- Passes drive between two equal gears inside a robot's wrist.
- Datum: the middle plane of those gears.
- Both gears: module 2, 54 teeth, 20°, 16 mm wide. The idler's axis lies 76 mm from each of theirs.
- It runs on two 6000 bearings, 10 × 26 × 8 mm, on a fixed 10 mm stud. The stud's collar and end washer leave 18.2 mm for bearings and gear.
- Load: about 450 N at each mesh, both ways, at up to 4,900 rpm.
- It must not creep sideways out of mesh, even if a bearing fit slackens.
- Greased. Gear flanks can't be ground by this maker.
- 100 a year.

A 76 mm centre distance with 54-tooth gears leaves 22 teeth. The root is 39 mm across, so a 26 mm bearing seat still has 6.5 mm of steel round it.

If only a tight fit held the gear on its bearings, it could walk sideways once that fit slackened. A 2 mm rib stands in the middle of the bore instead, with one bearing on each side. Collar and washer hold the bearings, and the bearings hold the gear. Two 8 mm bearings and the rib make 18 mm, with 0.2 mm of play on the stud. The teeth run the full 18 mm, 1 mm past the mating gears at each side.

The rib's bore is 23 mm, so it touches only the outer rings. The gear is 16MnCr5, turned, hobbed and case-hardened. Afterwards only the two seats are ground, to 25.99 mm, one from each side.

The part in CadQuery (millimetres):

```python
"""Idler gear, about the z axis. The middle plane of the two mating gears lies at z = -118."""

import math
import cadquery as cq

EDGE = 0.5
TIGHT = 0.01
BACKLASH = 0.05
B6000 = (10, 26, 8)
WRIST_MODULE = 2
IDLER_TEETH = 22
SIDE_GEAR_Z = -110
SIDE_GEAR_WIDTH = 16
IDLER_RIB = 2
IDLER_RIB_BORE = 23
IDLER_ENDS = [SIDE_GEAR_Z - SIDE_GEAR_WIDTH / 2 + side * (IDLER_RIB / 2 + B6000[2]) for side in (-1, 1)]


def teeth(plane, module, count, pressure=20, addendum=1, dedendum=1.25, backlash=BACKLASH):
    """The outline of a spur gear, with a tooth on +x."""
    pitch = module * count / 2
    base, tip, root = pitch * math.cos(math.radians(pressure)), pitch + addendum * module, pitch - dedendum * module
    middle = (base + tip) / 2

    def point(r, tooth, side, like=None):
        roll = [math.acos(base / q) for q in (pitch, like or r)]
        half = (math.pi * module / 2 - backlash) / (2 * pitch) + math.tan(roll[0]) - roll[0] - math.tan(roll[1]) + roll[1]
        angle = 2 * math.pi * tooth / count + side * half
        return r * math.cos(angle), r * math.sin(angle)

    outline = plane.moveTo(*point(base, 0, -1))
    for k in range(count):
        outline = (
            outline.threePointArc(point(middle, k, -1), point(tip, k, -1))
            .lineTo(*point(tip, k, 1))
            .threePointArc(point(middle, k, 1), point(base, k, 1))
            .lineTo(*point(root, k, 1, base))
            .lineTo(*point(root, k + 1, -1, base))
            .lineTo(*point(base, k + 1, -1))
        )
    return outline.close()


(z0, z1), seat, deep = IDLER_ENDS, B6000[1] - TIGHT, B6000[2]  # N7
base_plane = cq.Workplane("XY", origin=(0, 0, z0))

# The blank stands 1 mm proud of the teeth, its chamfers leave EDGE at their tips
blank = (
    base_plane.circle(WRIST_MODULE * (IDLER_TEETH + 2) / 2 + 1)
    .extrude(z1 - z0)
    .edges("%CIRCLE")
    .chamfer(EDGE + 1)
)

# Bearing seats on both sides of the rib
blank = (
    blank.faces(">Z").workplane(origin=(0, 0, z1)).hole(IDLER_RIB_BORE)
    .faces(">Z").workplane(origin=(0, 0, z1)).hole(seat, deep)
    .faces("<Z").workplane(origin=(0, 0, z0)).hole(seat, deep)
)
blank = blank.faces("<Z or >Z").edges(cq.selectors.RadiusNthSelector(0)).chamfer(EDGE)
blank = blank.edges(cq.selectors.RadiusNthSelector(0)).chamfer(min(EDGE, (seat - IDLER_RIB_BORE) / 2 / 3))

result = teeth(base_plane, WRIST_MODULE, IDLER_TEETH).extrude(z1 - z0).intersect(blank)
```
